The back half of a robot's left hand. It closes the palm half and traps the hinge pins of four fingers. The thumb belongs to the palm half.

- Datum: the wrist's centre; down the hand, across it, and toward its back.
- Joint plane with the palm half: 10 mm toward the back.
- Pins, 2 x 14 mm, in that plane: 27 and 9 mm either side of the middle. From index to little finger they lie 103, 104, 100 and 94 mm down.
- Finger eyes are 8 mm wide with a 7.4 mm radius; the fingers are 16 mm wide and curl 80° toward the palm.
- A tendon pulls each finger with 44 N, and with up to 67 N at its servo's peak. A 1.5 mm elastic cord, 5 mm behind each pin, opens it and is knotted inside the hand.
- Tapping screws, 2.9 x 9.5 mm, come through the palm half and reach 6.5 mm past the joint plane, 78 mm down at 18 mm either side, and 34 mm down at 20 mm toward the little finger.
- A 25 mm wrist shaft enters 18 mm.
- It must look like a hand. Indoors, 100 a year.

A free-form skin with pin seats, cord slots and screw posts behind it would need a costly mould, so the part is powder printed in PA12, then filled and painted.

The joint plane runs through the pins' axes. Each half has half-round troughs, 2.1 mm across and 14.4 mm long. The fingers are laid in with their pins, and closing the hand locks them without glue. A pin rests on 2.7 mm at each side of its finger's eye, so 67 N over 2 x 2.7 x 2 mm² is about 6 MPa. The tendon presses the pin toward the wrist, where the seat has its full length. On the side toward the fingertips, the outer 1.2 mm of the index and little fingers' troughs is cut away, so a pull on one of these fingers rests on only 1.7 mm there.

The skin lies 22 to 24 mm behind the wrist's centre over most of its length and comes in to 18 mm at the knuckles. The half is thus up to 14 mm thick. It is hollow between 24 and 84 mm down, with walls of about 2.5 mm.

Three 8 mm posts have 2.3 mm pilot holes, 8 mm deep, for tapping screws from the palm side, so the visible back has no screw heads. Slots 2.4 mm wide lead the cords in to their knots.

CAD program (build123d, mm):

```python
"""Left hand back. The origin is the wrist's centre; x points toward the little finger, y toward the palm and z up, away from the fingers.
So what the brief measures down the hand or toward its back is negative here."""

import functools
import math
from build123d import *

ARM_WALL = 2.3
FOREARM = 227
PALM_ROWS = [(-1, 26, -23, 23, 2), (-12, 26, -22, 20, 2.1), (-35, 33, -23, 15, 2.5), (-62, 37, -24, 9, 3), (-88, 39, -23, 3, 3.6), (-114, 39, -18, -2, 4.4)]
PALM_ROOM = (-24, -84)
THENAR = ((-19, 8, -30), (15, 18, 25))  # centre, radii
FINGER_PITCH = 18
KNUCKLE_Y, KNUCKLES_Z, KNUCKLE_R, TONGUE_W, PIN_D, PIN_LENGTH = -10, (-103, -104, -100, -94), 8, (8, 7), 2, 14
TENDON_OFFSET = 5
FINGER_PLAY = 0.3
THUMB_ROOT = (-20, 19, -39)
PALM_SCREWS = [(-18, -78), (18, -78), (20, -34)]
B6805 = (25, 37, 7)
WRIST_SHAFT = (196, 245)
WRIST_BORE = 16
PALM_SCREW_Z = -11
CLEARANCE = {2: 2.4, 2.5: 2.9, 3: 3.4, 4: 4.5, 5: 5.5, 6: 6.6, 8: 9}
MAX_Z = (Align.CENTER, Align.CENTER, Align.MAX)


def sin(degrees):
    return math.sin(math.radians(degrees))


def cos(degrees):
    return math.cos(math.radians(degrees))


def frame(origin, z, x=None):
    """A place whose z axis points along z."""
    return Location(Plane(origin, x_dir=x, z_dir=z))


def drill(places, diameter, depth, above=0):
    """Holes that go down from each place, in the part that is being built."""
    with Locations(*[place * Pos(0, 0, above) for place in places]):
        Cylinder(diameter / 2, depth + above, align=MAX_Z, mode=Mode.SUBTRACT)


def block(x, y, z, mode=Mode.ADD):
    """A box between limits."""
    with Locations((min(x), min(y), min(z))):
        Box(abs(x[1] - x[0]), abs(y[1] - y[0]), abs(z[1] - z[0]), align=Align.MIN, mode=mode)


def oval_radius(turn, fullness):
    return (abs(cos(turn)) ** fullness + abs(sin(turn)) ** fullness) ** (-1 / fullness)


def closed_spline(points):
    return Face(Wire([Edge.make_spline(points, periodic=True, parameters=list(range(len(points) + 1)))]))


def between(rows, z):
    """The row at height z, on smooth curves through the given rows."""
    k = max(0, min(len(rows) - 2, sum(row[0] <= z for row in rows) - 1))
    before, low, high, after = rows[max(k - 1, 0)], rows[k], rows[k + 1], rows[min(k + 2, len(rows) - 1)]
    step = high[0] - low[0]
    t = (z - low[0]) / step
    return [(1 + 2 * t) * (1 - t) ** 2 * low[i] + t * t * (3 - 2 * t) * high[i]
            + t * (1 - t) * step * ((1 - t) * (high[i] - before[i]) / (high[0] - before[0]) - t * (after[i] - low[i]) / (after[0] - low[0])) for i in (1, 2, 3, 4)]


def across(z, reach):
    """The mouth of a hole that crosses a shaft along y."""
    return frame((0, reach, z), (0, 1, 0))


KNUCKLES = [Pos((k - 1.5) * FINGER_PITCH, KNUCKLE_Y, z) for k, z in enumerate(KNUCKLES_Z)] + [frame(THUMB_ROOT, (0, -1, 0), (-1, 0, 0))]
ALONG_PIN = Rot(0, 90, 0)
PALM_FLOOR, PALM_SEAT, CORD_SLOT = 3, 16, 23


def palm_section(z, half, back, front, fullness, inset=0):
    turns = range(0, 360, 15)
    return closed_spline([Vector(oval_radius(turn, fullness) * cos(turn) * (half - inset), (back + front) / 2 + oval_radius(turn, fullness) * sin(turn) * ((front - back) / 2 - inset), z) for turn in turns])


def knuckle_room(width, thumb):
    """What a finger sweeps round its knuckle, the slot of its tongue, and the way of its cords."""
    reach = KNUCKLE_R + FINGER_PLAY
    with BuildPart() as room:
        with BuildSketch(Plane.YZ):
            Polygon((-reach if thumb else -30, 0), (-reach if thumb else -30, -30), (30, -30), (30, reach), (KNUCKLE_R, reach), (KNUCKLE_R, 0), align=None)
            Circle(KNUCKLE_R - 0.1, mode=Mode.SUBTRACT)
        extrude(amount=width / 2, both=True)
        with BuildSketch(Plane.YZ):
            Polygon((-reach, -12), (12, -12), (12, reach), (-reach, reach), align=None)
        extrude(amount=TONGUE_W[0] / 2 + FINGER_PLAY, both=True)
        block((-1.2, 1.2), (-TENDON_OFFSET - 1.5, TENDON_OFFSET + 1.5), (0, CORD_SLOT))
    return room.part


@functools.cache
def whole_palm():
    with BuildPart() as hollow:
        heights = [PALM_ROOM[0] + (PALM_ROOM[1] - PALM_ROOM[0]) * k / 4 for k in range(5)]
        rising = PALM_ROWS[::-1]
        loft([palm_section(z, *between(rising, z), ARM_WALL + 0.2) for z in heights])
        drill([frame((x, 30, z), (0, 1, 0)) for x, z in PALM_SCREWS], 8, 60)
    with BuildPart() as thenar:
        Sphere(1, rotation=(0, 0, -90))
        scale(by=THENAR[1])
    with BuildPart() as palm:
        loft([palm_section(*row) for row in PALM_ROWS])
        add(thenar.part.moved(Pos(THENAR[0])))
        add(hollow.part, mode=Mode.SUBTRACT)
        drill([Pos()], B6805[0] + 0.2, WRIST_SHAFT[1] - FOREARM)
        drill([Pos()], WRIST_BORE, -PALM_ROOM[0] + 1)
        for k, place in enumerate(KNUCKLES):
            edge = 6 * ((k == 3) - (k == 0))  # the outer fingers' rooms run out through the palm's edges
            add(knuckle_room(FINGER_PITCH + 0.2, k == 4).moved(place), mode=Mode.SUBTRACT)
            if edge:
                with Locations(place * Pos(edge * 2, 0, 0)):
                    Box(12, 60, 30, align=MAX_Z, mode=Mode.SUBTRACT)
    return palm.part


def palm_half(side):
    with BuildPart() as half:
        add(whole_palm())
        block((-60, 60), (KNUCKLE_Y, KNUCKLE_Y - side * 60), (-130, 0), Mode.SUBTRACT)
        drill([place * ALONG_PIN for place in KNUCKLES[:4]], PIN_D + 0.1, PIN_LENGTH / 2 + 0.2, PIN_LENGTH / 2 + 0.2)
        for x, z in PALM_SCREWS:
            seam = frame((x, KNUCKLE_Y, z), (0, 1, 0))
            if side > 0:
                drill([seam], CLEARANCE[3] - 0.2, 0, PALM_FLOOR)
                drill([seam * Pos(0, 0, 40)], 5.8, 40 - PALM_FLOOR)
            else:
                drill([seam], 2.3, 8)
        if side > 0:
            drill([KNUCKLES[4] * ALONG_PIN], PIN_D + 0.1, 20, 20)
            drill([across(PALM_SCREW_Z, PALM_SEAT)], CLEARANCE[4], 6)
            drill([across(PALM_SCREW_Z, PALM_SEAT + 10)], 8.2, 10)
    return half.part


@functools.cache
def make_left_hand_back():
    return palm_half(-1)


result = make_left_hand_back()
```
